In a one-hand cutter for 19 x 0.6 mm steel strap, this lever is the fixed jaw, which rests on the pack and slides under the tight strap, and also the upper handle, with a soft grip 13 mm thick round its end. Measured from the pivot axis and the cutting plane, along the shut lower handle: a 9.97 mm journal seats 5 mm deep, drawn in by an M8 thread at 10 kN; a 6 mm dowel sits tight 15 mm behind and 2 mm below; a plate is clamped on the outer face; the moving blade's hub reaches 12 mm up, and its back, 9.5 mm up, stops against this lever from 27 mm behind; the strap lies from 11 mm ahead, on a line 10.5 mm from the axis that climbs forwards at 21 degrees; and the pack's surface climbs at 26.5. The hand squeezes with 400 N, 180 mm behind, possibly on wire 42 mm ahead; the entry point may be 2 mm thick, and 20,000 are needed a year.

Wire at the front of the jaw takes 400 x 180 / 42 = 1.7 kN. At the throat, 31 mm behind it, the foot's section modulus is about 150 mm³, so it sees 350 MPa. That calls for a forged alloy steel: 42CrMo4 at 30 HRC yields at about 800 MPa, and 20,000 a year pays for the dies. Only the cutting edge is hardened further, to 56 HRC.

The hub is 8.5 mm thick, which leaves a 3.5 mm floor under the socket for the bolt's shoulder to clamp. The shank, 16 x 8 mm, is centred on the cutting plane so that squeezing doesn't twist it, and narrows to a 10 mm tang inside the grip. Pockets in the tang key the grip.

A forging die can't fill a thin point, so the toe is forged full and milled to 1.5 mm at the cutting plane. The sole's 7 degree draft thins it to 0.3 mm at the outer face, where the sharp edge must be blunted after milling. A groove 0.3 mm deep along the lap's shoulder lets the grinding wheel run out.

The part in CadQuery (millimetres):

```python
"""Foot lever."""

import cadquery as cq
from math import atan2, cos, degrees, radians, sin, tan

DRAFT = 7
STOCK = 1
EDGE_R = 1.5
SHANK_W, TANG_W, TANG_R, NOSE_R = 16, 10, 4.5, 2.8
PANEL_W, PANEL_DEPTH, PANEL_WALL = 7, 0.7, 35
RELIEF = 0.3  # run-out for the grinding wheel
KEY_L, KEY_W, KEY_DEPTH, KEY_FROM_END = 10, 4.5, 1, (11, 27)  # pockets in both faces of the tang, which key the grip
FOOT_T, UPPER_T = 8.5, 8
EDGE_ANGLE, EDGE_DROP, THROAT, THROAT_R = 21, 10.5, 9.5, 1.6
FOOT_BEVEL = 85
TOE_X, TOE_TOP, HEEL, SOLE_ANGLE = -59.5, 5.4, (-10.5, -20.5), 26.5
HUB_AT, HUB_R, HUB_WALL = (7.5, -1), 16, 30
FACET_AT, FACET_R, FACET_SLOPE = (-24, 134), 148, 33
UPPER_ANGLE, OVAL_AT, OVAL_L = 12, (64, 26.6), 22
UPPER_TOP, UPPER_END, ARCH_X = 51.3, 249, 205
SHOULDER_Y, GROOVE_W, SHUT_PAD, PAD_RAMP = 13, 3, 27, 10  # the lap's shoulder, its groove, and its pad for the shut stop
BACK = 9.5
BORE = 10
SINK = 0.3
BOLT_HOLE = 8.2
SOCKET = 5  # the journal goes this far into the foot lever, and the nut draws its shoulder on to the floor
PIN_AT = (15, -2)
PIN_D = 6
PIN_HOLE = 5.98  # reamed for a press fit


def turned(x, y, angle, at=(0, 0)):
    a = radians(angle)
    return at[0] + x * cos(a) - y * sin(a), at[1] + x * sin(a) + y * cos(a)


def jaw(ahead, below):
    """A point ahead of the pivot along the foot's edge, and below the pivot square to it."""
    return turned(-ahead, -below, -EDGE_ANGLE)


def upper(along, side):
    """A point on the top (1) or the bottom (-1) of the upper shank, measured from its oval panel."""
    return turned(along, side * SHANK_W / 2, UPPER_ANGLE, OVAL_AT)


FORGED_TOE_X = TOE_X - 2.5
TOE = (FORGED_TOE_X, HEEL[1] + (HEEL[0] - FORGED_TOE_X) * tan(radians(SOLE_ANGLE)))
FOOT_OUTLINE = [
    (TOE, NOSE_R), (HEEL, 16), ((16.5, -18), 38), (upper(-26.5, -1), 26), (upper(69, -1), 150),
    ((ARCH_X, UPPER_TOP - TANG_W), 300), ((UPPER_END, UPPER_TOP - TANG_W), TANG_R), ((UPPER_END, UPPER_TOP), TANG_R),
    ((ARCH_X, UPPER_TOP), 300), ((139, 44.8), 8), (upper(70, 1), 5), (upper(-31, 1), 60), ((5, 17.8), 26), ((-10.3, 6.6), 6),
    (jaw(THROAT + 2 * STOCK, EDGE_DROP - 2 * STOCK), 3), ((-42, 7.3), 15), ((FORGED_TOE_X, 11), NOSE_R)]
UPPER_KEYS = [(UPPER_END - back, UPPER_TOP - TANG_W / 2) for back in KEY_FROM_END]
STOP = [(-10, SHOULDER_Y), (SHUT_PAD - PAD_RAMP, SHOULDER_Y), (SHUT_PAD, BACK), (50, BACK)]


def outline(corners):
    """A closed profile through the corners, each rounded to its own radius."""
    profile = cq.Workplane("XY")
    for i, (point, r) in enumerate(corners):
        corner = cq.Vector(*point)
        back = (cq.Vector(*corners[i - 1][0]) - corner).normalized()
        on = (cq.Vector(*corners[(i + 1) % len(corners)][0]) - corner).normalized()
        half = back.getAngle(on) / 2
        start = corner + back * (r / tan(half))
        middle = corner + (back + on).normalized() * (r / sin(half) - r)
        end = corner + on * (r / tan(half))
        profile = profile.lineTo(start.x, start.y) if i else profile.moveTo(start.x, start.y)
        profile = profile.threePointArc((middle.x, middle.y), (end.x, end.y))
    return profile.close()


def drafted(corners, depth):
    """What one forging die forms: drafted from the parting, and rounded at the bottom of the cavity."""
    return outline(corners).extrude(depth, taper=DRAFT).faces(">Z").edges().fillet(EDGE_R)


def key_pockets(places, thickness):
    return (
        cq.Workplane("XY", origin=(0, 0, -thickness / 2))
        .pushPoints(places)
        .slot2D(KEY_L, KEY_W)
        .extrude(KEY_DEPTH, taper=PANEL_WALL)
    )


def foot_forging():
    # Foot and hub stand above the shank
    head = (
        cq.Workplane("XY")
        .polyline([(-90, -40), (20, -40), (20, 0), (0, 14), (-90, 30)])
        .close()
        .extrude(1)
        .union(cq.Workplane("XY").moveTo(*HUB_AT).circle(HUB_R + FOOT_T * tan(radians(HUB_WALL))).extrude(1))
        .faces("<Z")
        .wires()
        .toPending()
        .extrude(FOOT_T + STOCK, combine=False, taper=HUB_WALL)
    )
    shank = drafted(FOOT_OUTLINE, UPPER_T / 2)
    forging = drafted(FOOT_OUTLINE, FOOT_T + STOCK).intersect(head).union(shank).union(shank.mirror("XY"))

    # Facet under the hub, from the heel to the neck
    fall = tan(radians(FACET_SLOPE))
    facet = (
        cq.Workplane("XZ", origin=(*FACET_AT, FOOT_T))
        .polyline([(FACET_R - 3, 3 * fall), (FACET_R + 12, -12 * fall), (FACET_R + 12, 3 * fall)])
        .close()
        .revolve(25, (0, 0, 0), (0, 1, 0))
        .rotate((*FACET_AT, 0), (*FACET_AT, 1), -92)
    )

    # Oval panel
    lip, floor = (depth * tan(radians(PANEL_WALL)) for depth in (-0.1, PANEL_DEPTH))
    panel = (
        cq.Workplane("XY", origin=(*OVAL_AT, UPPER_T / 2 + 0.1))
        .ellipse(OVAL_L / 2 - lip, PANEL_W / 2 - lip, rotation_angle=UPPER_ANGLE)
        .workplane(offset=-0.1 - PANEL_DEPTH)
        .ellipse(OVAL_L / 2 - floor, PANEL_W / 2 - floor, rotation_angle=UPPER_ANGLE)
        .loft()
    )

    keys = key_pockets(UPPER_KEYS, UPPER_T)
    return forging.cut(facet).cut(panel).cut(keys).cut(keys.mirror("XY"))


def make_foot_lever():
    # Seat for the plate
    lever = foot_forging().cut(cq.Workplane("XY", origin=(0, 0, FOOT_T)).rect(400, 200).extrude(2 * STOCK))

    # Lap for the blade lever, with a groove along the stop shoulder
    lap = (
        cq.Workplane("XY")
        .polyline([(-70, -30), (STOP[-1][0], -30), *STOP[::-1], (-70, STOP[0][1])])
        .close()
        .extrude(-UPPER_T)
    )
    ramp = degrees(atan2(SHOULDER_Y - BACK, PAD_RAMP))
    groove = (
        cq.Workplane("XY")
        .moveTo(STOP[0][0], SHOULDER_Y - GROOVE_W)
        .lineTo(STOP[1][0] - GROOVE_W * tan(radians(ramp / 2)), SHOULDER_Y - GROOVE_W)
        .lineTo(*turned(0, -GROOVE_W, -ramp, STOP[2]))
        .threePointArc(turned(0, -GROOVE_W, -ramp / 2, STOP[2]), (SHUT_PAD, BACK - GROOVE_W))
        .lineTo(STOP[3][0], BACK - GROOVE_W)
        .lineTo(*STOP[3])
        .lineTo(*STOP[2])
        .lineTo(*STOP[1])
        .lineTo(*STOP[0])
        .close()
        .extrude(RELIEF)
    )
    lever = lever.cut(lap).cut(groove)

    # Strap seat with its throat, wedge and point
    seat = (
        cq.Workplane("XY")
        .polyline([jaw(THROAT, EDGE_DROP), jaw(THROAT, -12), jaw(70, -12), jaw(70, EDGE_DROP)])
        .close()
        .extrude(FOOT_T)
        .edges("|Z")
        .edges("<Y")
        .fillet(THROAT_R)
    )
    point = (
        cq.Workplane("XY")
        .polyline([(-30, TOE_TOP), (-30, 20), (-70, 20), (-70, 0), (TOE_X, 0), (TOE_X, TOE_TOP)])
        .close()
        .extrude(FOOT_T)
    )
    rise = 10
    run = rise / tan(radians(FOOT_BEVEL))
    wedge = (
        cq.Workplane("YZ", origin=(-THROAT - THROAT_R, -EDGE_DROP, 0))
        .polyline([(5, -rise / 10), (run / 10, -rise / 10), (-run, rise), (5, rise)])
        .close()
        .extrude(-(50 - THROAT - THROAT_R))
        .rotate((0, 0, 0), (0, 0, 1), -EDGE_ANGLE)
    )
    lever = lever.cut(seat).cut(point).cut(wedge)

    # Socket for the bolt's journal, and holes for its thread and for the pin
    return (
        lever.copyWorkplane(cq.Workplane("YX"))
        .pushPoints([(0, 0)])
        .cskHole(BORE, BORE + 2 * SINK, 90, SOCKET)
        .pushPoints([(0, 0)])
        .hole(BOLT_HOLE)
        .pushPoints([PIN_AT[::-1]])
        .cskHole(PIN_HOLE, PIN_D + 2 * SINK, 90)
    )


result = make_foot_lever()
```
